Inside each fork of a pallet truck, a rod under 33 kN of compression swings the roller arm down. This is its long portion. At one end it is joined to a cross-lying eye, 30 in diameter and 87 long; at the other to the end of a round boss, 28 in diameter, whose face is 432 mm from the eye's axis. The fork's top plate is 17 mm above the rod's axis. As the arm swings, the eye comes down until its axis is 16 mm above and 25 mm beyond the arm's own 22 mm pivot pin, which then lies under the rod. An adjuster screwed into the boss levels the fork: it makes the whole rod up to 2 mm longer or shorter, and at 2 mm longer the eye comes down another 3.6 mm at full swing. 400 are needed a year.

With 17 mm of headroom the rod has to be flat. A bar of 40 x 19.05 mm reaches 9.5 above its axis and carries 33,000 / 762 = 43 MPa. Over the length of 417 mm it is laser-cut from S355 plate, which gives the wide end for nothing.

That end spreads to 80 mm, so that it backs the 87 mm eye almost from face to face and the weld is loaded evenly. The taper back to 40 runs out 90 mm from the end, with large radii.

At full swing the underside would be about 7 mm above the pivot pin's axis, and the pin's radius is 11. A relief 8.5 deep and 30 long, milled across the underside next to the eye, clears it by about 4.4 mm with the adjuster at its middle. The 10.55 mm left there sits 4.25 off the axis; where the relief ends the rod is 72 wide, and compression and bending together make about 148 MPa, well under the 345 at which this plate yields.

The adjuster sets that depth. When it makes the rod 2 mm longer, the rod's axis passes 3.4 mm closer to the pin, and a relief 6.5 deep would strike it by about 1 mm. At 8.5 deep it clears the pin by 0.9 mm even then.

CAD program (CadQuery, mm):

```python
"""Push rod. It lies flat, from the boss to the roller arm, where it widens to back its eye almost from face to face.

The origin is midway between the two pins of the whole rod, adjuster included: the eye's axis lies along y at x = -326.4, z = 0, and the underside faces -z."""

import math
import cadquery as cq

T19 = 19.05
FORK_WINDOW_X = -672
STROKE, LEVER_L, CRANK_L = 120, 190, 40.5
LEVER_ANGLE = math.asin(STROKE / 2 / LEVER_L)
CRANK = (CRANK_L * math.sin(LEVER_ANGLE), -CRANK_L * math.cos(LEVER_ANGLE))
SHAFT_AT = (-32, 100)
CRANK_PIN_AT = (SHAFT_AT[0] + CRANK[0], SHAFT_AT[1] + CRANK[1])
ARM_CRANK = 30
ARM_AT = (FORK_WINDOW_X, 33)
ARM_PIN_AT = (ARM_AT[0], ARM_AT[1] + ARM_CRANK)
ROD_W = 40
ROD_END = (80, 15, 90)
ROD_EYE_D = 30
ROD_RELIEF = (30, 8.5)  # under the rod's end, where it comes down over the arm pin; deep enough with the rod set 2 longer
ROD_HEAD = (60, 32)
ROD_BOSS = (28, 48, 38)
ADJUSTER_HEX = (24, 14)
ADJUSTER_END = 40
ADJUSTER_IN = 22
ADJUSTER_HALF = ADJUSTER_HEX[1] / 2 + ADJUSTER_END - ADJUSTER_IN  # from its middle to each boss
ROD_L = math.dist(CRANK_PIN_AT, ARM_PIN_AT)
ADJUSTER_X = (ROD_L - ROD_EYE_D) / 2 - ROD_HEAD[0] - ROD_BOSS[1] - ADJUSTER_HALF  # from the rod's middle

end, (wide, straight, taper) = (ROD_EYE_D - ROD_L) / 2, ROD_END
side = [
    (end, -wide / 2),
    (end + straight, -wide / 2),
    (end + taper, -ROD_W / 2),
    (ADJUSTER_X - ADJUSTER_HALF - ROD_BOSS[1], -ROD_W / 2),
]
rod = (
    cq.Workplane("XY", origin=(0, 0, -T19 / 2))
    .polyline(side + [(x, -y) for x, y in side[::-1]])
    .close()
    .extrude(T19)
)
for (corner_x, _), radius in zip(side[1:], (20, 60, 3)):
    rod = rod.edges("|Z").filter(lambda e: abs(e.Center().x - corner_x) < 0.01).fillet(radius)

relief = cq.Workplane("XY", origin=(end, 0, -T19 / 2)).box(
    ROD_RELIEF[0], wide, ROD_RELIEF[1], centered=(False, True, False)
)

result = rod.cut(relief)
```
